- Joins the rear eye of a lift actuator to a pivot on the frame of a mower, and lets it swing by about 6 degrees.
- Datum: centre of the eye's hole, which is vertical. x points outward to the frame, y along the actuator.
- Eye: 25.6 high, 20 wide in x, with a 6.2 hole for an M6 screw. The actuator's gear case starts at 22 in y.
- Pivot: a sleeve 16 in diameter lies along x, and its near end is at x 28.2. It turns in a lug on the frame, whose near face is at x 28.5. An M10 cap screw runs through it, with a head 16 in diameter and 10 high on the actuator's side. This part must turn with the sleeve.
- Force: 1,500 N along y, both ways.
- Wet and muddy.
- Quantity: 600 a year.

The eye turns on a vertical screw and the pivot lies across it, so the part is a U. Two legs hold the eye from above and below, and the back is clamped to the sleeve.

It is laser-cut from 5 mm S235 and folded. Afterwards the holes are drilled in line, since folding would shift those of the two legs.

- Gap: 26, for 0.4 mm of play on the eye.
- Depth: the back's outer face lies at x 28.2, on the sleeve. The screw head then ends 3.2 mm short of the eye.
- Width: 36, which leaves 4 mm to the gear case.
- Strength: the back is stressed most, since each leg twists it with 750 N x 25.7 mm = 19.3 N m. On 0.3 x 36 x 5² = 270 mm³ that is about 71 MPa of shear.

The free ends reach 12 mm past the hole's centre, with their corners rounded to 12. Zinc plating is thin enough for the clamped faces and the gap.

The model, in build123d:

```python
"""Actuator fork. Its legs take the actuator's rear eye at the origin; its back, toward +x, is clamped to the sleeve that turns in the lug."""

from build123d import *

X, Y, Z = Vector(1, 0, 0), Vector(0, 1, 0), Vector(0, 0, 1)
DOWN = (Align.CENTER, Align.CENTER, Align.MAX)
WALL_X = 310
PIN_D = 10
ACTUATOR_X = 281.5
FORK_T = 5
FORK_GAP = 26
FORK_W = 36
FORK_PLAY = 0.3
FORK_BACK = WALL_X - FORK_PLAY - ACTUATOR_X


def at(point, z_dir=Z, x_dir=None):
    """A place with its z along z_dir."""
    z_dir = Vector(z_dir).normalized()
    return Location(Plane(Vector(point), x_dir or (Y if abs(z_dir.X) > 0.99 else X - z_dir * z_dir.X), z_dir))


def outline(*corners, on=Plane.XY):
    """A polygon; a corner (u, v, radius) is rounded."""
    with BuildSketch() as sketch:
        with BuildLine():
            Polyline(*[c[:2] for c in corners], close=True)
        make_face()
        for u, v, radius in (c for c in corners if len(c) > 2):
            fillet(sketch.vertices().sort_by_distance((u, v, 0))[0], radius)
    face = sketch.sketch.face()
    return on * (face if face.normal_at().Z > 0 else -face)


def beside(points, gap, closed=False):
    """The line that runs gap to the left of the given one."""
    points, moved = [Vector(p[:2]) for p in points], []
    for k, p in enumerate(points):
        runs = [p - points[k - 1]] * (closed or k > 0) + [points[(k + 1) % len(points)] - p] * (closed or k < len(points) - 1)
        a, b = (Z.cross(run).normalized() for run in (runs[0], runs[-1]))
        moved.append(tuple(p + (a + b) * (gap / (1 + a.dot(b))))[:2])
    return moved


def folded(points, t, on=Plane.XY):
    """The section of a bent sheet that lies left of the line through points; the inside radius is t."""
    right, left = list(points), beside(points, t)
    for k in range(1, len(points) - 1):
        a, b, c = (Vector(p) for p in points[k - 1:k + 2])
        turns_left = (b - a).cross(c - b).Z > 0
        right[k], left[k] = (*right[k], 2 * t if turns_left else t), (*left[k], t if turns_left else 2 * t)
    return outline(*right, *reversed(left), on=on)


half = FORK_GAP / 2 + FORK_T
with BuildPart() as fork:
    extrude(folded([(-12, -half), (FORK_BACK, -half), (FORK_BACK, half), (-12, half)], FORK_T, Plane.XZ), FORK_W / 2, both=True)
    fillet(fork.edges().filter_by(Axis.Z).group_by(Axis.X)[0], 12)
    Hole(6.2 / 2)
    with Locations(at((FORK_BACK, 0, 0), X)):
        Cylinder(PIN_D / 2 + 0.1, FORK_T, align=DOWN, mode=Mode.SUBTRACT)

result = fork.part
```
